Between a drone's wing and its upturned winglet there is a gap to be bridged by one smooth piece. Sixty are needed a year for the left side.

Datum: the wing's leading edge at its outer end; distances outboard and aft from there, and up from a level plane 5.6 above it.
- The wing ends square, with a 215 mm chord, twisted nose down: the leading edge lies 5.6 below the level plane, the trailing edge 2.4 above. The aerofoil reaches 17.5 above and 8 below the line between them. From 179 aft this end is the elevon, which swings 25° each way, 1.2 short of this piece, and must stay free. Two 3 mm pegs, 4 long, stand out at 21 aft, 1.5 down, and 135 aft, 3.5 up.
- The winglet's root lies 53 outboard and 21 up, tilted 43°. Its chord is 203, starting 33 aft, and it is 15 thick. Measured square to the tilted plane through that point, its leading edge lies 1.6 below and its trailing edge 0.7 above. It has a round 3.3 mm hole at 63 aft, 1 above that plane, and a slot at 145 aft, 2 above.

At 25 m/s the winglet passes in 3.5 N and this piece's own skin takes about 5 N.

The two end faces settle the curve: 53 mm out and 21 mm up at 43° is an arc of 78 mm radius. The aerofoil shrinks and sweeps back steadily along it, so neither joint has a step.

I print it in PA12 powder, standing on its root rib, because a doubly curved hollow piece would otherwise need a mould. The skin is 0.8 mm. The thin trailing edge is left solid for 11 mm, where the room between two skins would be a slit of under 3 mm that narrows to nothing and holds powder, and the nose is solid for a few millimetres.

Each end has a rib of 0.9 mm, which gives the epoxy a face to hold. At the wing the epoxy goes on the first 175 mm only, clear of the elevon. Slots of 92 x 13 and 62 x 7 mm through these ribs let the powder out and save weight.

At the wing, one peg gets a round 3.3 mm hole and the other a slot 4.9 mm long. That fixes the position once and lets two prints of slightly different length still close. Two 3 mm pegs at the other end locate the winglet.

CAD program (CadQuery, mm):

```python
"""Tip bend left. x runs outboard, y aft, z up. The origin isn't the brief's datum: the wing's leading edge
at its outer end is at x = 585, y = 5, and the brief's level plane at z = 60."""

import math
import cadquery as cq

CHORD_Z = 60
TIP_X = 585
TIP = [  # stations along the bend
    (0, 5, 220, 70, 17.5, 8, 0.5, 8, 7),
    (26, 14, 230, 79, 14.5, 7, 0.5, 6, 7),
    (52, 32, 239, 94, 10.5, 5.5, 0.5, 3, 7),
    (80, 67, 248, 121, 6.5, 4, 0.5, 0, 7),
    (100, 110, 252, 155, 4.5, 3, 0.5, 0, 7),
    (112, 160, 251, 192, 3, 2.5, 0.5, 0, 7),
    (118, 206, 243, 222, 1.5, 1.5, 0.5, 0, 7),
]
TIP_R = 78
TIP_CANT = 80
WINGLET_S = 58
WASHOUT_PIVOT = 0.7  # share of the chord
SKIN = 0.8
TIP_NOSE, TIP_TAIL = 3, 11  # solid at the tip's leading and trailing edges
GAP = 0.3
PEG_D, PEG_L = 3, 4  # pegs that locate the bonded seams
PEG_FLOAT = 0.8  # each way, in a slot: two prints shrink unlike, so a seam has one round hole at most
TIP_PEGS = [(TIP_X, 26, 58.5), (TIP_X, 140, 63.5)]
WINGLET_PEGS = [(0, 68, 1), (0, 150, 2)]


def through(rows, s):
    """The row at station s, on curves that pass through the given rows and never overshoot them."""
    def slope(i, c):
        near = rows[max(i - 1, 0):i + 2]
        rates = [(b[c] - a[c]) / (b[0] - a[0]) for a, b in zip(near, near[1:])]
        return 2 * rates[0] * rates[-1] / (rates[0] + rates[-1]) if rates[0] * rates[-1] > 0 else 0

    k = max(i for i in range(len(rows) - 1) if i == 0 or rows[i][0] <= s)
    a, b = rows[k], rows[k + 1]
    h = b[0] - a[0]
    t = (s - a[0]) / h
    return [(1 + 2 * t) * (1 - t) ** 2 * a[c] + t * (1 - t) ** 2 * h * slope(k, c) + t * t * (3 - 2 * t) * b[c] + t * t * (t - 1) * h * slope(k + 1, c)
            for c in range(1, len(a))]


def ordinate(row, y, side):
    """The aerofoil's upper (1) or lower (-1) side: an ellipse up to the crest, a cubic behind it.
    The underside stays full and then rises, which gives a tailless wing the reflex that trims it"""
    nose, tail, crest, height, depth, edge, washout, _ = row
    peak = height if side > 0 else depth
    if y < crest:
        z = peak * math.sqrt(max(1 - ((crest - y) / (crest - nose)) ** 2, 0))
    else:
        v = (y - crest) / (tail - crest)
        z = peak - (peak - edge) * (1.5 * v ** 2 - 0.5 * v ** 3 if side > 0 else v ** 3)
    return side * z + washout * ((y - nose) / (tail - nose) - WASHOUT_PIVOT)


def section(rows, s):
    """The aerofoil at station s, in the YZ plane."""
    row = through(rows, s)
    nose, tail = row[:2]
    points = []
    for t in (k / 16 for k in range(-16, 17)):
        y = nose + (tail - nose) * (1 - math.cos(t * math.pi / 2))
        points.append(cq.Vector(0, y, ordinate(row, y, 1 if t > 0 else -1)))
    return cq.Wire.assembleEdges([
        cq.Edge.makeSpline(points, parameters=list(range(33))),
        cq.Edge.makeLine(points[-1], points[0]),
    ])


def on_bend(s):
    """The frame at station s of the wing tip, which curls up on an arc and ends straight."""
    angle = min(s / TIP_R, math.radians(TIP_CANT))
    return (cq.Location((TIP_X, 0, CHORD_Z + TIP_R))
            * cq.Location((0, 0, 0), (0, 1, 0), -math.degrees(angle))
            * cq.Location((s - angle * TIP_R, 0, -TIP_R)))


def tip_room(s):
    def inner(y, side):
        z = lambda ds, dy: ordinate(through(TIP, s + ds), y + dy, side)
        return cq.Vector(0, y, z(0, 0) - side * SKIN * math.hypot(1, z(0.5, 0) - z(-0.5, 0), z(0, 0.5) - z(0, -0.5)))

    (nose, tail, *_), sweep = through(TIP, s), through(TIP, s + 0.5)[0] - through(TIP, s - 0.5)[0]
    first, last = nose + TIP_NOSE * math.hypot(1, sweep), tail - TIP_TAIL
    ys = [first + (last - first) * (k / 10) ** 2 for k in range(11)]
    upper, lower = ([inner(y, side) for y in ys] for side in (1, -1))
    return cq.Wire.assembleEdges([
        cq.Edge.makeSpline(upper, parameters=list(range(11))),
        cq.Edge.makeLine(upper[-1], lower[-1]),
        cq.Edge.makeSpline(lower[::-1], parameters=list(range(11))),
        cq.Edge.makeLine(lower[0], upper[0]),
    ])


def tip_loft(start, end, inside=False):
    stations = [start + (end - start) * math.sin(k * math.pi / 30) / math.sin(0.4 * math.pi) for k in range(13)]
    return cq.Solid.makeLoft([(tip_room(s) if inside else section(TIP, s)).moved(on_bend(s)) for s in stations])


def peg(point):
    """A peg with a pointed lead-in that stands out of a seam's face."""
    return (
        cq.Workplane("XY")
        .polyline([(-0.5, 0), (-0.5, PEG_D / 2), (PEG_L - 1, PEG_D / 2), (PEG_L, PEG_D / 2 - 0.6), (PEG_L, 0)])
        .close()
        .revolve(360, (0, 0, 0), (1, 0, 0))
        .translate(point)
    )


def peg_holes(points):
    """A round hole for a seam's first peg, and for each of the others a slot that points at it.
    A slot holds a peg closely across, and lets it float along."""
    datum, *others = map(cq.Vector, points)
    way = cq.Vector(1, 0, 0)
    holes = cq.Workplane("YZ", origin=datum - way).circle((PEG_D + GAP) / 2).extrude(PEG_L + 1.5)
    for p in others:
        slot = (
            cq.Workplane(cq.Plane(origin=p - way, xDir=p - datum, normal=way))
            .slot2D(2 * PEG_FLOAT + PEG_D + GAP, PEG_D + GAP)
            .extrude(PEG_L + 1.5)
        )
        holes = holes.add(slot)
    return holes.vals()


shell = cq.Workplane(obj=tip_loft(0, WINGLET_S)).cut(
    cq.Workplane(obj=tip_loft(0.9, WINGLET_S - 0.9, inside=True))
)

for s, y, z, length, width in ((0, 83, 3, 92, 13), (WINGLET_S, 109, 1.5, 62, 7)):  # windows in the end ribs
    window = cq.Workplane("YZ").center(y, z).slot2D(length, width).extrude(2, both=True)
    shell = shell.cut(cq.Workplane(obj=window.val().moved(on_bend(s))))

for hole in peg_holes(TIP_PEGS):
    shell = shell.cut(cq.Workplane(obj=hole))

for point in WINGLET_PEGS:
    shell = shell.union(cq.Workplane(obj=peg(point).val().moved(on_bend(WINGLET_S))))

result = shell
```
